- Job: carries one side of a 17 kg battery behind the welded steel frame of a warehouse robot. 2,000 a year.
- Datum: the robot's centreline, and the rear wall's outer face.
- Battery: its case hangs down past the part, with its side 164 mm from the centreline. A 4 mm thick ear rests on top, with clearance holes for M6 x 16 screws 178 mm from the centreline, at 34 and 110 mm behind the wall.
- Frame: the steel rear wall, and a steel side wall 196 to 204 mm from the centreline. The side wall's lower edge is level with the ear's underside and runs 115 mm back.
- Room: a moving caster mount starts 209 mm from the centreline at the same height.
- Load: half the battery, with knocks of 3 g. Washed floors below.

The battery needs a narrow ledge with threads in it, tied to two steel walls. A flat S235 plate does that: laser cut, tapped M6, welded to both walls and coated with the frame.

It runs from 168 to 204 mm off the centreline, which leaves the battery 4 mm to drop past and the caster mount 5 mm. It is 122 mm long, so 12 mm of plate remain behind the rear screw's centre.

Thickness is 12 mm. An M6 x 16 screw through the 4 mm ear then has 12 mm of thread, two diameters, with no loose nuts under the battery. Strength is no issue: at 3 g each shelf takes 250 N. Even if only the rear wall held it, 250 × 72 / 864 mm³ gives 21 MPa.

CAD program (FreeCAD, mm):

```python
"""Battery shelf. x = 0 is the robot's centreline; the rear wall's outer face is at y = 260, and the shelf runs back from it toward +y."""

import FreeCAD as App
import Part
from FreeCAD import Vector


def grid(xs, ys):
    return [(x, y) for x in xs for y in ys]


PLATE_T = 12
BOX_X = 204
BOX_Y = 260
BATTERY = (328, 140, 175)
BATTERY_BOLTS = grid((-178, 178), (294, 370))


def holes(diameter, points):
    return [Part.makeCylinder(diameter / 2, PLATE_T + 2, Vector(x, y, -1)) for x, y in points]


inner, back = BATTERY[0] / 2 + 4, BATTERY_BOLTS[1][1] + 12
shelf = Part.makeBox(BOX_X - inner, back - BOX_Y, PLATE_T, Vector(inner, BOX_Y, 0))
shelf = shelf.makeFillet(3, [e for e in shelf.Edges if e.BoundBox.ZLength > PLATE_T / 2])
shelf = shelf.cut(holes(6, [p for p in BATTERY_BOLTS if p[0] > 0]))

result = shelf
Part.show(result)
```
